The welding head on our gantry is partly carried by a gas tension spring, and this part is the spring's upper anchor.

Datum: the front face of a vertical 12 mm steel mounting plate, to which the part is welded. The spring hangs upright, its axis 30 mm in front of that face, and pulls down with 450 N. Its 28 mm body ends in an M10 stud, 24 mm long, that points up; a lock nut 11.4 mm high goes on it from above. On each side a 57 mm washer rides up and down past the part, centred 47 mm from the spring's axis. Flux dust. Two per machine, 60 a year.

The passing washers leave 37 mm between them. I make the lug 28 mm wide, the same as the spring's body, which keeps 4.5 mm clear on each side.

It is a flat tongue, 48 mm long and 10 thick, welded on by its end. At the weld 450 N x 30 mm bends it by 13.5 N m; 28 x 10 mm gives 467 mm3, so 29 MPa. The thickness also suits the stud: 10 mm of lug and 11.4 mm of nut use 21.4 of its 24 mm.

The 11 mm hole lies 30 mm from the welded end and lets the stud settle upright. The lug is laser-cut from S235 and the hole drilled.

The part in build123d (millimetres):

```python
"""Spring lug."""

from build123d import *

SLEEVE_FLAT = 30
LUG = (28, 48, 10)
CUT = Mode.SUBTRACT


def outline(points, plane=Plane.XY, holes=(), radius=0):
    """A polygon with round holes (x, y, diameter) and rounded corners."""
    if sum(a[0] * b[1] - b[0] * a[1] for a, b in zip(points, [*points[1:], points[0]])) < 0:
        points = points[::-1]
    with BuildSketch(plane) as sketch:
        Polygon(*points, align=None)
        if radius:
            fillet(sketch.vertices(), radius)
        for x, y, d in holes:
            with Locations((x, y)):
                Circle(d / 2, mode=CUT)
    return sketch.sketch


def oblong(x0, x1, y0, y1, holes=(), radius=0, plane=Plane.XY):
    return outline([(x0, y0), (x1, y0), (x1, y1), (x0, y1)], plane, holes, radius)


with BuildPart() as part:
    extrude(oblong(-LUG[0] / 2, LUG[0] / 2, 0, LUG[1], [(0, SLEEVE_FLAT, 11)]), LUG[2])

result = part.part
```
